Last gear and output shaft of a steering servo, in one. Heights in mm from its underside.
- Driven by a 7-tooth pinion, module 0.4, 20 degrees, shift +0.35, at 6.0 centres toward -X, up to 4.0. Ratio 3.29.
- Stands on a sensor's 1.2 shaft, which ends at 2.8 and has flats 0.9 apart over its last 1.6. The sensor must follow without backlash, and take any push on the horn. A loose gear lies just below, at -0.05.
- Above, a 5.0 bore at 4.1 to 5.8 guides it. Round that, a 6.4 sleeve and two stop shoulders hang from a roof at 4.9. The shoulders begin 106 degrees either side of +X; travel is 90 each way.
- Horn: 40-tooth spline, 4.8 over 4.55, at 6.0 to 8.5, with a 2 mm self-tapping screw.

Stall 0.147 N m; 10 N sideways on the spline. 200,000 a year.

The mesh takes 0.147 / 0.0046 = 32 N at stall, and the journal slides in a plain bore. Acetal suits both, and one moulding gives wheel, lug, journal and spline.

The wheel has 23 teeth and a 4.0 mm face. It is cored from below to a 2 mm web, except for one spoke that holds the sunk gate. A 32 degree lug at +X rises to 4.8, between sleeve and tooth tips. It meets the shoulders after 90 degrees, and its teeth never reach the pinion.

The journal is 4.9 mm, with 0.1 of play: the shaft centres the gear below. The socket is round for its first 1.2 mm, where the shaft is bent most. Then come flats with four crush ribs that bite 0.04 mm each and take out the backlash. It bottoms at 2.8 on the shaft's end, so a push on the horn reaches the sensor and not the loose gear.

The screw's pilot is 1.6 mm and 4.5 deep, with 1.2 mm left above the socket.

CAD program (CadQuery, mm):

```python
"""Output gear."""

from math import acos, cos, pi, radians, sin, sqrt, tan
import cadquery as cq

SPLINE_TOP = 29.9
ROOT_R = 0.3
TOWER_CEILING, SLEEVE_D = 26.3, 6.4  # the output's bearing hangs from it
LEAD_IN, SEAT_PLAY, CASE_PLAY = 0.2, 0.04, 0.1
WELL_Z = 15.8
STAGES = ((0.2, 9, 48), (0.25, 9, 39), (0.3, 9, 31), (0.4, 7, 23))
PROFILES = ((0.35, 0.95, 0.9), (0.35, 0.96, 0.85), (0.4, 0.93, 0.85), (0.35, 0.92, 0.8))
WHEEL_CLEARANCE = 0.15
ROOT_ROUND = 0.45
PRESSURE_ANGLE, BACKLASH = 20, 0.04  # half of it off each gear
FACES = (0.8, 1.1, 2.3, 4.0)
OUTPUT_WEB = 2.0
RIM = 0.9
WHEEL_GAPS = (0.3, 0.4, 0.4, 0.3)
BORE_CHAMFER = 0.1
GATE_R = 2.4
GATE_SINK_D = 1.3
GATE_SINK = 0.3
A_Z = WELL_Z + WHEEL_GAPS[0]
B_Z = A_Z + FACES[0] + WHEEL_GAPS[1]
C_Z = B_Z + FACES[1] + WHEEL_GAPS[2]
OUTPUT_Z = C_Z + FACES[2] + WHEEL_GAPS[3]
SPLINE_D, SPLINE_ROOT_D, SPLINE_TEETH, SPLINE_L = 4.8, 4.55, 40, 2.5
JOURNAL_D, HORN_HOLE_D = 4.9, 1.6
HORN_HOLE_DEPTH, OUTPUT_HUB_D = 4.5, 3.0
CRUSH_D, CRUSH_PITCH, CRUSH_BITE, KEY_PLAY = 0.25, 0.35, 0.04, 0.1  # ribs in the potentiometer's socket
LUG_ANGLE = 32
POT_SHAFT_D = 1.2
POT_KEY_W, POT_KEY_L, POT_GRIP = 0.9, 1.6, 2.8  # its flats, and its length in the output gear


def polar(radius, angle):
    """The point at that radius and angle (radians)."""
    return radius * cos(angle), radius * sin(angle)


def level(z):
    """The workplane at that height."""
    return cq.Workplane("XY", origin=(0, 0, z))


def edges_at(part, z):
    """A part's edges that lie flat at that height."""
    return part.edges().filter(lambda e: abs(e.BoundingBox().zmin - z) + abs(e.BoundingBox().zmax - z) < 1e-3)


def wheel_radii(stage):
    """Root and tip radius of a stage's wheel."""
    (module, _, teeth), (shift, mate, addendum) = STAGES[stage], PROFILES[stage]
    return module * (teeth / 2 - shift - mate - WHEEL_CLEARANCE), module * (teeth / 2 - shift + addendum)


def toothed(module, teeth, shift, root, tip, first):
    """An involute gear's outline with round roots; its first tooth points at that angle."""
    alpha = radians(PRESSURE_ANGLE)
    base = module * teeth / 2 * cos(alpha)
    foot = max(base, root + ROOT_ROUND * module)

    def half_tooth(radius):
        roll = acos(base / radius)
        return (pi / 2 + 2 * shift * tan(alpha) - BACKLASH / 2 / module) / teeth + tan(alpha) - alpha - tan(roll) + roll

    flank = [(r, half_tooth(r)) for r in (foot, 0.6 * foot + 0.4 * tip, tip)]
    step = 2 * pi / teeth
    outline = cq.Workplane("XY").moveTo(*polar(foot, radians(first) - half_tooth(foot)))
    for k in range(teeth):
        at = radians(first) + k * step
        rising = [polar(r, at - half) for r, half in flank]
        falling = [polar(r, at + half) for r, half in reversed(flank)]
        outline = (
            outline.threePointArc(rising[1], rising[2])
            .lineTo(*falling[0])
            .threePointArc(falling[1], falling[2])
            .threePointArc(polar(root, at + step / 2), polar(foot, at + step - half_tooth(foot)))
        )
    return outline.close()


def wheel_outline(stage):
    """A wheel, with a gap toward its pinion."""
    module, _, teeth = STAGES[stage]
    return toothed(module, teeth, -PROFILES[stage][0], *wheel_radii(stage), (0 if stage == 2 else 180) + 180 / teeth)


def sector(inner, outer, middle, angle):
    """A piece of a ring about the origin, that angle wide."""
    start, mid, end = (radians(middle + a) for a in (-angle / 2, 0, angle / 2))
    return (
        cq.Workplane("XY")
        .moveTo(*polar(inner, start))
        .lineTo(*polar(outer, start))
        .threePointArc(polar(outer, mid), polar(outer, end))
        .lineTo(*polar(inner, end))
        .threePointArc(polar(inner, mid), polar(inner, start))
        .close()
    )


def flatted(d, across, length):
    """A round bar with two flats."""
    return (
        cq.Workplane("XY")
        .circle(d / 2)
        .extrude(length)
        .intersect(cq.Workplane("XY").rect(across, 2 * d).extrude(length))
    )


def gate_sink():
    """The dimple in a gear's underside that hides a torn gate's stub."""
    return cq.Workplane(obj=cq.Solid.makeCone(GATE_SINK_D / 2, GATE_SINK_D / 2 - LEAD_IN, GATE_SINK))


top, (root, tip) = SPLINE_TOP - OUTPUT_Z, wheel_radii(3)

# Wheel, cored from below but for a spoke with the gate's sink; the stop lug stands on teeth that never mesh
gear = wheel_outline(3).extrude(FACES[3])
lug = sector(SLEEVE_D / 2 + CASE_PLAY, tip, 0, LUG_ANGLE).extrude(TOWER_CEILING - CASE_PLAY - OUTPUT_Z)
gear = gear.union(lug)
core_r, hub_r, spoke = root - RIM, OUTPUT_HUB_D / 2, GATE_SINK_D / 2 + ROOT_R
core_x, hub_x = -sqrt(core_r**2 - spoke**2), -sqrt(hub_r**2 - spoke**2)
core = (
    cq.Workplane("XY")
    .moveTo(core_x, spoke)
    .threePointArc((core_r, 0), (core_x, -spoke))
    .lineTo(hub_x, -spoke)
    .threePointArc((hub_r, 0), (hub_x, spoke))
    .close()
    .extrude(FACES[3] - OUTPUT_WEB)
)
gear = gear.cut(core)
gear = edges_at(gear, FACES[3] - OUTPUT_WEB).fillet(ROOT_R)
gear = gear.cut(gate_sink().translate((-GATE_R, 0, 0)))

# Journal and spline
gear = gear.union(level(FACES[3]).circle(JOURNAL_D / 2).extrude(top - SPLINE_L - FACES[3]))
gear = edges_at(gear, FACES[3]).filter(lambda e: e.IsClosed()).fillet(LEAD_IN)
step, mean = 2 * pi / SPLINE_TEETH, (SPLINE_D + SPLINE_ROOT_D) / 4
spline = level(top - SPLINE_L).moveTo(mean, 0)
for k in range(2 * SPLINE_TEETH):
    crest = (SPLINE_ROOT_D if k % 2 else SPLINE_D) / 2
    spline = spline.threePointArc(polar(crest, (k + 0.5) * step / 2), polar(mean, (k + 1) * step / 2))
gear = gear.union(spline.close().extrude(SPLINE_L))
chamfer = (
    cq.Workplane("XZ")
    .moveTo(SPLINE_D / 2, top)
    .polygon(4, 2 * (LEAD_IN + BORE_CHAMFER))
    .revolve(360, (0, 0, 0), (0, 1, 0))
)
gear = gear.cut(chamfer)
gear = gear.cut(level(top).circle(HORN_HOLE_D / 2).extrude(-HORN_HOLE_DEPTH))

# Socket for the potentiometer's shaft: round where that is bent most, then flats with four crush ribs against backlash.
# It bottoms on the shaft's end and on the flats' shoulders, so no push on the horn reaches the loose gear below
gear = (
    gear.faces("<Z")
    .workplane(origin=(0, 0, 0))
    .cskHole(POT_SHAFT_D + SEAT_PLAY / 2, POT_SHAFT_D + 2 * LEAD_IN, 90, POT_GRIP - POT_KEY_L)
)
ribs = (
    cq.Workplane("XY")
    .rarray(POT_KEY_W + CRUSH_D - 2 * CRUSH_BITE, CRUSH_PITCH, 2, 2)
    .circle(CRUSH_D / 2)
    .extrude(POT_GRIP)
)
gear = gear.cut(flatted(POT_SHAFT_D + SEAT_PLAY / 2, POT_KEY_W + KEY_PLAY, POT_GRIP).cut(ribs))

result = gear
```
